The elbow of a small robot arm hinges on one axle that turns with the forearm. Measured from the arm's middle plane, it runs in two ball bearings of 5 mm bore, one at 15.8 to 19.8 mm on the near side and one at 15.5 to 19.5 mm on the far side. Between them it passes through two bushes of 5.02 mm bore, which end against the bearings' inner rings. Caps close the ends 21.5 mm from the middle plane on both sides. A motor stall loads the joint with 250 N across the axle. It must keep the stack of rings and bushes together endways, yet come out with hand tools. The yearly quantity is 300.

The bushes support the axle right up to the bearings, so it hardly bends. If one bearing took all 250 N, 2 mm beyond the bush, the stress would be 250 x 2 / 12.2 = 41 MPa, which stainless 303 carries easily. The bearings' 5 mm bore therefore sets the diameter, and I grind the bar to 4.99 mm so that it slides through by hand.

A nut on a thread would need more than the 1.7 mm that the near cap leaves beyond its bearing. Each end has instead a 4.8 mm groove, 0.7 mm wide, for a standard circlip. The grooves' inner faces are 39.4 mm apart, 0.1 mm more than the stack between the bearings' outer faces. The whole pin is 41.9 mm long and fits the 43 mm between the caps. A 0.3 mm chamfer leads each end into the bearings.

The part in CadQuery (millimetres):

```python
"""Elbow pin, along z about its own middle, which sits 0.15 mm to the near side of the arm's middle plane."""

import cadquery as cq

LEAD = 0.3
SLIP = 0.01
END_PLAY = 0.05
FOLD_PLAY = 0.3  # a folded link may be this much wider or narrower; turned bushes and pins set the pivots' stacks
UPPER_HALF = 18.5
ELBOW_BEARING = (5, 13, 4, 15, 1)  # F695ZZ: bore, outside, width, flange diameter, flange width; 430 N static, against 250 N when the motor stalls
PIN_D = 5
GROOVE_D = 4.8
GROOVE_W = 0.7
PIN_END = 0.55
ELBOW_FAR = UPPER_HALF + ELBOW_BEARING[4] - ELBOW_BEARING[2]  # the inner faces of the elbow's bearings; the near one is pressed home on its bush
ELBOW_NEAR = ELBOW_FAR + FOLD_PLAY


def circlip_groove(start):
    return cq.Workplane("XY", origin=(0, 0, start)).circle(PIN_D).circle(GROOVE_D / 2).extrude(GROOVE_W)


half = (ELBOW_NEAR + ELBOW_FAR) / 2 + ELBOW_BEARING[2]

pin = (
    cq.Workplane("XY")
    .circle((PIN_D - SLIP) / 2)
    .extrude(half + END_PLAY + GROOVE_W + PIN_END, both=True)
    .faces("<Z or >Z")
    .edges()
    .chamfer(LEAD)
    .cut(circlip_groove(half + END_PLAY))
    .cut(circlip_groove(-half - END_PLAY - GROOVE_W))
)

result = pin
```
